An earthed crank moves a live rocker in a 12 kV breaker. Design the insulating link between them, for 42 kV over a minute and 75 kV impulse, in dry SF6.

The two pins are 205.9 mm apart. At each end a steel eye with an M10 thread screws into a brass insert, which is supplied: 16 mm thick, 24 long, with a waist of 14 over 6 mm of its length. The insert's mouth lies 21 mm from the pin.

With the contacts closed the link carries 0.9 kN of compression. Take 2 kN either way for shocks, over 10,000 operations with a stroke of 24 mm. 4,500 are made a year.

Cast epoxy insulates and grips the inserts in one piece, so there is no glued joint to fail. It is gelled under pressure round them, in a mould that parts along the rod. The resin fills each insert's waist, which holds it against pull.

The inserts end 45 mm from their pins, so 116 mm of solid resin lie between metal and metal. The epoxy body is 162 long. Nine ribs, 36 across and 11 apart, add about 65 mm to the path along its surface.

The body is 26 mm thick, which leaves 5 mm round the inserts. That ring has 330 mm², so 2 kN makes 6 N/mm². Buckling is far off at this length. The epoxy begins 1 mm beyond the insert's mouth, so that the lock nut of the eye bears on brass and not on resin.

The part in build123d (millimetres):

```python
"""Insulating rod. Its origin is the lower pin."""

import math
from build123d import *

def polar(r, angle):
    return Vector(r * math.cos(math.radians(angle)), r * math.sin(math.radians(angle)))


def asind(x):
    return math.degrees(math.asin(x))


POLE_Z = 192
GAP, WIPE, POLE_X = 9, 3, -7  # the last: where the interrupter's moving end lies in the tank, along x
STEM_END = -35
SEAT_X, CONTACT_SPRING = STEM_END - 4, (32, 6, 48)  # outside, wire, fitted length
SPOOL_L = 28
SPOOL_X = SEAT_X - CONTACT_SPRING[2] - SPOOL_L / 2
ROCKER_SHORT = 36
ROCKER_LONG = 72
ROCKER_AT = Vector(POLE_X + SPOOL_X + (GAP + WIPE) / 2, POLE_Z + ROCKER_SHORT)
ROCKER_ANGLE = 90 - asind((GAP + WIPE) / 2 / ROCKER_SHORT)
ROCKER_TOP = ROCKER_AT + polar(ROCKER_LONG, ROCKER_ANGLE)
MAIN_AT = Vector(118, 425)
CRANK_R = 60
CRANK_ANGLE = 257
CRANK_PIN = MAIN_AT + polar(CRANK_R, CRANK_ANGLE)
PUSH_L, EYE_NECK, INSERT_L = (CRANK_PIN - ROCKER_TOP).length, 21, 24
INSERT_TAPPED = INSERT_L - 5
LOW = (Align.CENTER, Align.CENTER, Align.MIN)
CUT = Mode.SUBTRACT


def outline(*points):
    """A polygon; a third number on a point rounds that corner."""
    flat = [(p.X, p.Y) if isinstance(p, Vector) else p for p in points]
    if sum(p[0] * q[1] - q[0] * p[1] for p, q in zip(flat, flat[1:] + flat[:1])) < 0:
        flat.reverse()
    with BuildSketch() as sketch:
        Polygon(*[p[:2] for p in flat], align=None)
        for p in flat:
            if len(p) == 3:
                fillet(sketch.vertices().sort_by_distance((p[0], p[1], 0))[0], p[2])
    return sketch.sketch


def bore(d, z0, z1, *places):
    """Drills along z in the open part."""
    with Locations(*[Vector(p) + Vector(0, 0, min(z0, z1)) for p in places or [(0, 0)]]):
        Cylinder(d / 2, abs(z1 - z0), align=LOW, mode=CUT)


def turn(*points, mode=Mode.ADD):
    """Revolves a profile of (radius, z) into the open part."""
    revolve(Plane.XZ * outline(*points), Axis.Z, mode=mode)


INSERT_PLACES = [Pos(0, 0, EYE_NECK), Location((0, 0, PUSH_L - EYE_NECK), (180, 0, 0))]


def make_rod_insert():
    with BuildPart() as insert:
        turn((0, 0), (8, 0), (8, 8), (7, 8), (7, 14), (8, 14), (8, INSERT_L, 3), (0, INSERT_L))
        bore(10, 0, INSERT_TAPPED)
    return insert.part


start, end = EYE_NECK + 1, PUSH_L - EYE_NECK - 1
sheds = [p for k in range(-4, 5) for z in [PUSH_L / 2 + 11 * k] for p in ((13, z - 3), (18, z - 1.5, 1), (18, z + 1.5, 1), (13, z + 3))]
with BuildPart() as rod:
    turn((0, start), (13, start, 2), *sheds, (13, end, 2), (0, end))
    for at in INSERT_PLACES:
        add(at * make_rod_insert(), mode=CUT)
        with Locations(at):
            Cylinder(6, INSERT_L - 4, align=LOW, mode=CUT)

result = rod.part
```
